Limit and home positions on a linear axis are read by fork sensors that stand beside its base. They need a carrier that can be slid along and clamped anywhere.

Datum: the middle of a slot in the base's side; out from that side, up toward the carriage.

1. The slot has a mouth of 3.4 mm and takes M3 square nuts, 5.5 mm wide.
2. One or two sensors, each 22 mm long and 14 mm wide, with a 5 mm thick foot and M3 holes 15 mm apart along the axis. Two stand 33 mm apart.
3. Sensor middle: 18 mm out. Its foot rests 3.5 mm below datum.
4. The clamping screws must be reachable with both sensors in place.
5. Nothing may stand more than 30 mm out.
6. A sensor weighs 4 g; accelerations reach 42 m/s².

Quantity: 600 a year.

The load is next to nothing, so cost and access decide. A length of stock aluminium angle, 25 × 12 × 3 mm in 6063-T6, already has the two faces needed. It is sawn to 60 mm, drilled and tapped in a jig, and anodised.

The short leg lies against the base, with its two slot holes 6.5 mm above the angle's underside. With a 3 mm shelf, that puts the sensors' feet 3.5 mm below the slot's middle. The shelf reaches 25 mm out and carries the full width of a sensor.

Two sensors at 33 mm leave 11 mm between them. Both slot screws sit in the middle, 7 mm apart, so a key reaches them through that gap, and the nuts still have 1.5 mm between them.

Four M3 threads in the shelf take either one sensor or two, so one part serves every fork sensor.

The part in CadQuery (millimetres):

```python
"""Sensor mount. The base's side is x = 0, and out is -x; z = 0 is the angle's underside, 6.5 below the slot's middle."""

import cadquery as cq

M3, M3_CLEAR = 3, 3.4
SENSOR_OUT = 18
SENSOR_HOLES = 15
SENSOR_PITCH, MOUNT_L, MOUNT_W, MOUNT_H, MOUNT_T, MOUNT_BELOW, MOUNT_SCREWS = 33, 60, 25, 12, 3, 6.5, 7  # a key reaches the mount's screws between the sensors


def row(pitch, count=2, middle=0):
    return [middle + (k - (count - 1) / 2) * pitch for k in range(count)]


# The mount's corner lies on the y axis, against the base's side.
slot_screws = (
    cq.Workplane("YZ")
    .pushPoints([(y, MOUNT_BELOW) for y in row(MOUNT_SCREWS)])
    .circle(M3_CLEAR / 2)
    .extrude(-MOUNT_T)
)
sensor_screws = (
    cq.Workplane("XY")
    .pushPoints([(-SENSOR_OUT, y) for middle in row(SENSOR_PITCH) for y in row(SENSOR_HOLES, 2, middle)])
    .circle(M3 / 2)
    .extrude(MOUNT_T)
)

mount = (
    cq.Workplane("XZ")
    .polyline([(0, 0), (0, MOUNT_H), (-MOUNT_T, MOUNT_H), (-MOUNT_T, MOUNT_T), (-MOUNT_W, MOUNT_T), (-MOUNT_W, 0)])
    .close()
    .extrude(MOUNT_L / 2, both=True)
    .cut(slot_screws)
    .cut(sensor_screws)
)

result = mount
```
